- Foot of a welding robot: carries the turning arm, houses its cables. 400 yearly; dusty workshop.
- Datum: floor and turning axis; x rearward, y right, mm.
- Floor: four M16 on a 260 square; 10 mm dowels at x −140, y ±95.
- Reducer output, face z 150, diameter 138: nine M10 on 104 (90°, 210°, 330°, each also ±24°), 8 mm dowel at 30°, central M10 × 1 grease drain with 10 mm hose.
- Turret turns above z 183. Its stop pin, 28 across, radius 132, hangs to z 141; its cable fence, radius 119.5 to 122.5, to z 139; the reducer's case, 160 across, to z 156; the case's flange with its screw heads, 188 across, to z 164.
- Cables up to 20 thick roll between radii 83 and 142; M6 clips at (98.5, 11.6), (130.7, −36.6).
- Connector plate, x 290: 280 × 116, centre z 87; M5 at y 0, ±130, z 38, 136.
- Battery panel, y 162: 54 × 116, centre x 251, z 87; M4 at ±18, ±50.
- Zeroing pin: 6 mm, x 176.
- Loads: 2 kN·m overturning, 1.4 kN·m turning, 29 kN at the stop.

The base must be stiff, hollow and full of faces at different heights, which suits a sand casting in ductile iron. Its hollows are cast in.

- The pedestal is 160 mm across at its top. Its pocket, 134 mm wide, lets the nine M10 go in from below.
- A drum with an 8 mm wall, 7 mm at the rim, surrounds it and leaves a ring from about radius 82 to 148 for the cables. Its rim is milled at z 181, 2 mm under the turret.
- The stop lug is 16 mm wide at its tip and flares into the drum. It straddles the roof of the connector box, which backs it against the 29 kN.
- A cross-shaped channel, 64 mm wide and 9 mm deep, relieves the sole, so the base stands on its four corners by the anchors.
- Machined faces carry 2.5 mm of stock. The zeroing hole has its own boss outside the drum, so it doesn't weaken the stop lug.
- The 13 mm hole for the drain hose is at 20° in the pedestal, since its drill comes in by the rear window. It clears the window's edge at y 122 by 9.5 mm; at 22° it would cut 2.2 mm into that edge.

The part in build123d (millimetres):

```python
"""Base."""

import functools
import math
from collections import namedtuple
from build123d import *

EX, EY, EZ = Vector(1, 0, 0), Vector(0, 1, 0), Vector(0, 0, 1)
Holes = namedtuple("Holes", "points way d depth thread sink fine reamed lead", defaults=(0, None, None, False, False))
Seat = namedtuple("Seat", "at way steps above lead", defaults=(3, ()))
Flat = namedtuple("Flat", "plane outline above", defaults=(3,))


def polar(pcd, angles, centre=(0, 0)):
    return [(centre[0] + pcd / 2 * math.cos(math.radians(a)), centre[1] + pcd / 2 * math.sin(math.radians(a))) for a in angles]


def ring(pcd, count, start=0, centre=(0, 0)):
    return polar(pcd, [start + 360 * k / count for k in range(count)], centre)


def grid(us, vs):
    return [(u, v) for u in us for v in vs]


def on_x(x, points):
    return [Vector(x, u, v) for u, v in points]


def on_y(y, points):
    return [Vector(u, y, v) for u, v in points]


def on_z(z, points):
    return [Vector(u, v, z) for u, v in points]


def on(place, z, points):
    return [(place * Pos(u, v, z)).position for u, v in points]


def facing(at, way):
    """A place at that point whose z points along way."""
    return Location(Plane(at, x_dir=EZ.cross(way) * math.copysign(1, way.X) if abs(way.X) > 0.9 else EX, z_dir=way))


def side(y):
    """The plane at that y on which outlines are (x, z); it looks toward -y."""
    return Plane.XZ.offset(-y)


def corners(*points):
    """An outline from its corners (u, v, radius). An outline is the circles that it wraps, anticlockwise; hollow corners have a negative radius."""
    points = [(*p, 0)[:3] for p in points]
    if sum(a[0] * b[1] - b[0] * a[1] for a, b in zip(points, points[1:] + points[:1])) < 0:
        points.reverse()
    circles = []
    for before, (u, v, r), after in zip(points[-1:] + points, points, points[1:] + points[:1]):
        a, b = (Vector(p[0] - u, p[1] - v).normalized() for p in (before, after))
        centre = Vector(u, v) + (a + b).normalized() * (r / math.sin(math.acos(a.dot(b)) / 2))
        circles.append((centre.X, centre.Y, math.copysign(r, b.cross(a).Z)))
    return circles


def oblong(u0, u1, v0, v1, r):
    return corners((u0, v0, r), (u1, v0, r), (u1, v1, r), (u0, v1, r))


def pin_holes(points, way, d, depth, lead=False):
    return Holes(points, way, d, depth, reamed=True, lead=lead)


MASTER_PIN = 6
STOCK = 2.5  # on the machined faces of castings
LEAD = 0.5  # lead-in chamfer
PITCH = {3: 0.5, 4: 0.7, 5: 0.8, 6: 1, 8: 1.25, 10: 1.5, 12: 1.75}
CLEAR = {3: 3.4, 4: 4.5, 5: 5.5, 6: 6.6, 8: 9, 10: 11}
HEAD = {3: 5.5, 4: 7, 5: 8.5, 6: 10, 8: 13, 10: 16}  # ISO 4762
CORD = 2.5
GLAND_H = 2
PLUG, PLUG_PITCH = 8, 1  # grease plugs, DIN 908
Cycloid = namedtuple("Cycloid", "out_d length body_d body_top flange_d flange_z seat_z pcd screw out_pcd out_screw out_grip bore motor_z")
CYCLOID_60 = Cycloid(138, 66, 160, 56, 188, 22, 40, 174, 8, 104, 10, 17, 39, 90)
OUTPUT_ANGLES = [group + step for group in (90, 210, 330) for step in (-24, 0, 24)]
OUTPUT_DOWEL_ANGLE = 30
OUTPUT_PILOT = 4  # depth of the output in its link
OUTPUT_RING = 50  # bore of the O-ring on the output face
J1_Z = 150
J1_UNIT = Pos(0, 0, J1_Z)  # in the base and in the turret


def axis_of(place):
    return Plane(place).z_dir


def output_features(unit, place, pad_d, port=PLUG):
    """What a link has for a reducer's output: pilot with O-ring seat, screw holes, the grease drain and a dowel hole."""
    way, mouth = -axis_of(place), on(place, OUTPUT_PILOT, [(0, 0)])[0]
    steps = [(pad_d + 8, 0), (unit.out_d, OUTPUT_PILOT), (OUTPUT_RING + 2 * CORD, OUTPUT_PILOT + GLAND_H)]
    screws = Holes(on(place, -unit.out_grip, polar(unit.out_pcd, OUTPUT_ANGLES)), -way, CLEAR[unit.out_screw], unit.out_grip, sink=(HEAD[unit.out_screw] + 1, 4))
    drain = Holes(on(place, -unit.out_grip, [(0, 0)]), -way, port, unit.out_grip - GLAND_H, unit.out_grip - GLAND_H, (2 * port, 4), PLUG_PITCH)
    dowel = pin_holes(on(place, 0, polar(unit.out_pcd, [OUTPUT_DOWEL_ANGLE])), way, unit.out_screw - 2, unit.out_screw - 1)
    return Seat(mouth, way, steps, lead=(1,)), screws, drain, dowel


PLATE, PLATE_T, RELIEF_W, RELIEF_H = 320, 20, 64, 9
ANCHOR_SQUARE, ANCHOR_D, ANCHOR_BOSS, ANCHOR_Z = 260, 18, 38, 25  # for M16
DRUM_R, DRUM_H, BASE_WALL = 156.5, 181, 8
BOX_X0, BOX_X1, BOX_H, NECK_W = 214, 288, 152, 206
BOX_OUTLINE = corners((60, -NECK_W / 2, 10), (186, -NECK_W / 2, 12), (BOX_X0, -PLATE / 2, 12), (BOX_X1, -PLATE / 2, 12), (BOX_X1, PLATE / 2, 12), (BOX_X0, PLATE / 2, 12), (186, NECK_W / 2, 12), (60, NECK_W / 2, 10))
PEDESTAL_R, PEDESTAL_POCKET = 80, 67
REAR_X, PANEL_Y, PANEL_X = BOX_X1 + 2, PLATE / 2 + 2, 251  # faces for the connector plate and the battery panel
REAR_PAD, REAR_WINDOW = oblong(-140, 140, 29, 145, 8), oblong(-122, 122, 47, 127, 10)
PANEL_PAD, PANEL_WINDOW = oblong(PANEL_X - 27, PANEL_X + 27, 29, 145, 6), oblong(PANEL_X - 20, PANEL_X + 20, 46, 128, 6)
J1_LUG_R = 126
J1_LUG_W = 16
J1_LUG_Z = (141, 161)
J1_LUG_FLANK = [(J1_LUG_R, J1_LUG_W / 2, 2), (138, J1_LUG_W / 2, 12), (DRUM_R - 3, 26, 0)]
J1_LUG = corners(*J1_LUG_FLANK, *((x, -y, r) for x, y, r in J1_LUG_FLANK[::-1]))
J1_MASTER_R = 176
MASTER_BOSS_Z = 178
MASTER_BOSS = corners((DRUM_R - 6, -10), (J1_MASTER_R + 10, -10, 9), (J1_MASTER_R + 10, 10, 9), (DRUM_R - 6, 10))
BASE_MASTER = pin_holes([Vector(J1_MASTER_R, 0, MASTER_BOSS_Z)], -EZ, MASTER_PIN, 10)
POWER_D = 20
ENCODER_D = 14
POWER_LANE = 93
ENCODER_LANE = 112
CLIP_BOSS_Z = PLATE_T + 8
CLIP_TURN = -35
INNER_CLIP, OUTER_CLIP = (Rot(0, 0, CLIP_TURN) * Pos(x, y, CLIP_BOSS_Z) for x, y in ((POWER_LANE - POWER_D / 2 - 9, 66), (ENCODER_LANE + ENCODER_D / 2 + 9, 45)))
TRUNK_CLIP_HOLES = Holes([INNER_CLIP.position, OUTER_CLIP.position], -EZ, 6, CLIP_BOSS_Z, CLIP_BOSS_Z)
ANCHORS = Holes(on_z(ANCHOR_Z, grid(*[(-ANCHOR_SQUARE / 2, ANCHOR_SQUARE / 2)] * 2)), -EZ, ANCHOR_D, ANCHOR_Z, sink=(ANCHOR_BOSS + 2, 3))
BASE_DRAINS = Holes(on_z(PLATE_T, ring(276, 4, 8)), -EZ, 9, PLATE_T - RELIEF_H + 1)
BASE_DOWELS = Holes(on_z(0, grid((-140,), (-95, 95))), EZ, 10, 10)  # locate the robot on its floor plate
HOSE_D = 10
DRAIN_THREAD = 10
BASE_SEAT, BASE_SCREWS, BASE_PLUG, BASE_DOWEL = output_features(CYCLOID_60, J1_UNIT, 2 * PEDESTAL_R, DRAIN_THREAD)
HOSE_WAY, HOSE_Z = Vector(*polar(2, [20])[0]), 62  # square to the pedestal; the drill comes in by the rear window and clears its edge by 9.5, but would foul it at 22 degrees
HOSE_HOLE = Holes([HOSE_WAY * (PEDESTAL_R + 2) + EZ * HOSE_Z], -HOSE_WAY, HOSE_D + 3, 14)  # a tube takes the spent J1 grease to the connector plate
BASE_RIM = Seat(Vector(0, 0, DRUM_H), -EZ, [(2 * DRUM_R + 8, 0)])
BASE_SOLE = Flat(Plane.XY.rotated((180, 0, 0)), oblong(-200, 200, -200, 200, 30))
REAR_FLAT = Flat(Plane.YZ.offset(REAR_X), oblong(-150, 150, 22, 160, 5))
PANEL_FLAT = Flat(Plane((0, PANEL_Y, 0), EX, EY), oblong(BOX_X0, BOX_X1, -160, -22, 5))
REAR_HOLES = Holes(on_x(REAR_X, grid((-130, 0, 130), (38, 136))), -EX, 5, 14, 14)
PANEL_HOLES = Holes(on_y(PANEL_Y, grid((PANEL_X - 18, PANEL_X + 18), (37, 137))), -EY, 4, 14, 14)


def bends(outline, grow=0.0):
    """For each circle of an outline: where the outline meets it, the middle of its arc, and where it leaves."""
    pairs = zip(outline, outline[1:] + outline[:1])
    normals = [math.atan2(b[1] - a[1], b[0] - a[0]) - math.acos((a[2] - b[2]) / math.dist(a[:2], b[:2])) for a, b in pairs]
    for (u, v, r), meet, leave in zip(outline, normals[-1:] + normals, normals):
        turn = (leave - meet) % math.tau - (math.tau if r < 0 else 0)
        yield [(u + (r + grow) * math.cos(a), v + (r + grow) * math.sin(a)) for a in (meet, meet + turn / 2, leave)]


def wrap(outline, grow=0.0, plane=Plane.XY):
    """The face inside an outline, grown all round by so much."""
    arcs, edges = list(bends(outline, grow)), []
    for arc, following in zip(arcs, arcs[1:] + arcs[:1]):
        if math.dist(arc[0], arc[1]) > 1e-6:
            edges.append(Edge.make_three_point_arc(*arc))
        edges.append(Edge.make_line(arc[2], following[0]))
    return plane * Face(Wire(edges))


def layers(outline, plane, *levels):
    """Sections for a drafted body: the outline at each (height above the plane, growth)."""
    return [wrap(outline, grow, plane.offset(height)) for height, grow in levels]


def turned(profile):
    """The solid of a profile of corners (radius, z, fillet), about z."""
    return Solid.revolve(wrap(corners(*profile), plane=Plane.XZ), 360, Axis.Z)


def spin(profile, at=(0, 0, 0), way=EZ, mode=Mode.ADD):
    """Revolves a profile of corners (radius, height along way, fillet) into the part that is being built."""
    revolve(facing(at, way) * wrap(corners(*profile), plane=Plane.XZ), Axis(at, way), mode=mode)


def sink_profile(seat):
    """Half the section of a stepped bore."""
    profile, top = [(0, -seat.above)], -seat.above
    for k, (d, depth) in enumerate(seat.steps):
        if k in seat.lead:
            profile += [(d / 2 + LEAD, top)] * (top < 0) + [(d / 2 + LEAD, max(top, 0)), (d / 2, max(top, 0) + LEAD)]
        else:
            profile.append((d / 2, top))
        profile.append((d / 2, top := depth))
    return profile + [(0, top)]


def pitch_of(holes):
    return holes.fine or PITCH[holes.d]


def machine(*features):
    """Cuts flats, stepped bores and holes from the part that is being built."""
    cuts = []
    for f in features:
        if isinstance(f, Flat):
            cuts.append(Solid.extrude(wrap(f.outline, plane=f.plane), f.plane.z_dir * f.above))
        elif isinstance(f, Seat):
            cuts.append(facing(f.at, f.way) * turned(sink_profile(f)))
        else:
            steps = [(f.d, f.thread), (f.d - pitch_of(f), f.depth)] if 0 < f.thread < f.depth else [(f.d, f.depth)]
            hole = Seat(None, None, [(f.sink[0], 0), *steps], f.sink[1]) if f.sink else Seat(None, None, steps, 0.1, (0,) * f.lead)
            cuts += [facing(p, f.way) * turned(sink_profile(hole)) for p in f.points]
    add(cuts, mode=Mode.SUBTRACT)


def block(x0, x1, y0, y1, z0, z1, mode=Mode.ADD):
    with Locations(((x0 + x1) / 2, (y0 + y1) / 2, (z0 + z1) / 2)):
        Box(abs(x1 - x0), abs(y1 - y0), abs(z1 - z0), mode=mode)


@functools.cache
def base_shell():
    """The outside of the base casting; it parts at the top of the plate."""
    top = Plane.XY.offset(PLATE_T)
    with BuildPart() as body:
        loft(layers(BOX_OUTLINE, top, (0, 0), (BOX_H - PLATE_T, -2.4)), ruled=True)
        fillet(body.edges().group_by(Axis.Z)[-1], 5)
        spin([(0, PLATE_T - 1), (DRUM_R + 3.3, PLATE_T - 1), (DRUM_R + 3.3, PLATE_T), (DRUM_R + 1, PLATE_T, 2.2), (DRUM_R - 1.9, DRUM_H + STOCK), (0, DRUM_H + STOCK)])
    with BuildPart() as shell:
        loft(layers(oblong(-PLATE / 2, PLATE / 2, -PLATE / 2, PLATE / 2, 6), top, (-PLATE_T - STOCK, -0.5), (0, 0)), ruled=True)
        for channel in (oblong(-200, 200, -RELIEF_W / 2, RELIEF_W / 2, 5), oblong(-RELIEF_W / 2, RELIEF_W / 2, -200, 200, 5)):
            loft(layers(channel, Plane.XY, (-5, 1), (RELIEF_H, -1)), ruled=True, mode=Mode.SUBTRACT)
        add(body.part)
        loft(layers(oblong(105, BOX_X0 + 20, 1 - PLATE / 2, PLATE / 2 - 1, 14), top, (-4, -1.5), (0, 0), (4, -1.5)), ruled=True)  # deck between plate and box
        for p in ANCHORS.points:
            spin([(0, 10), (ANCHOR_BOSS / 2 + 2, 10), (ANCHOR_BOSS / 2 + 2, PLATE_T), (ANCHOR_BOSS / 2 - 4.5, ANCHOR_Z + STOCK), (0, ANCHOR_Z + STOCK)], (p.X, p.Y, 0))
        loft(layers(MASTER_BOSS, Plane.XY, (BOX_H - 2, 1), (MASTER_BOSS_Z, 0)), ruled=True)
        extrude(wrap(REAR_PAD, plane=Plane.YZ.offset(BOX_X1 - 5)), 7 + STOCK, dir=EX)
        extrude(wrap(PANEL_PAD, plane=side(PLATE / 2 - 5)), 7 + STOCK, dir=EY)
        roof = J1_Z - CYCLOID_60.out_grip - 2
        spin([(0, -5), (PEDESTAL_POCKET + 4.5, -5), (PEDESTAL_POCKET, roof, 4), (0, roof)], mode=Mode.SUBTRACT)  # way to the J1 output screws
    return shell.part


@functools.cache
def base_room():
    """The ring in which the harness rolls round the J1 pedestal, and the connector box."""
    bore, top = DRUM_R - BASE_WALL, J1_Z + OUTPUT_PILOT + STOCK
    with BuildPart() as box:
        loft(layers(BOX_OUTLINE, Plane.XY, (PLATE_T + 7, -BASE_WALL), (BOX_H - 7, -BASE_WALL - 1.5)), ruled=True)
        fillet(box.edges().group_by(Axis.Z)[-1] + box.edges().group_by(Axis.Z)[0], 2)
        block(0, 100, -150, 150, 0, 200, Mode.SUBTRACT)
    with BuildPart() as room:
        spin([(0, top), (PEDESTAL_R, top), (PEDESTAL_R + 2, PLATE_T, 5), (bore + 1, PLATE_T, 5), (bore - 1, DRUM_H + 6), (0, DRUM_H + 6)])
        add(box.part)
        extrude(wrap(REAR_WINDOW, plane=Plane.YZ.offset(BOX_X1 - 15)), 25, dir=EX)
        extrude(wrap(PANEL_WINDOW, plane=side(PLATE / 2 - 15)), 25, dir=EY)
        extrude(wrap(J1_LUG, plane=Plane.XY.offset(J1_LUG_Z[0])), J1_LUG_Z[1] - J1_LUG_Z[0], mode=Mode.SUBTRACT)
        for p in TRUNK_CLIP_HOLES.points:
            spin([(0, 0), (8, 0), (9, 10), (0, 10)], p, -EZ, Mode.SUBTRACT)
    return room.part


shell, room = base_shell(), base_room()
with BuildPart() as base:
    add(shell)
    add(room, mode=Mode.SUBTRACT)
    machine(BASE_SOLE, BASE_RIM, BASE_SEAT, REAR_FLAT, PANEL_FLAT, ANCHORS, BASE_DRAINS, BASE_DOWELS, BASE_SCREWS, BASE_PLUG, HOSE_HOLE, REAR_HOLES, PANEL_HOLES)
    machine(BASE_DOWEL, BASE_MASTER, TRUNK_CLIP_HOLES)

result = base.part
```
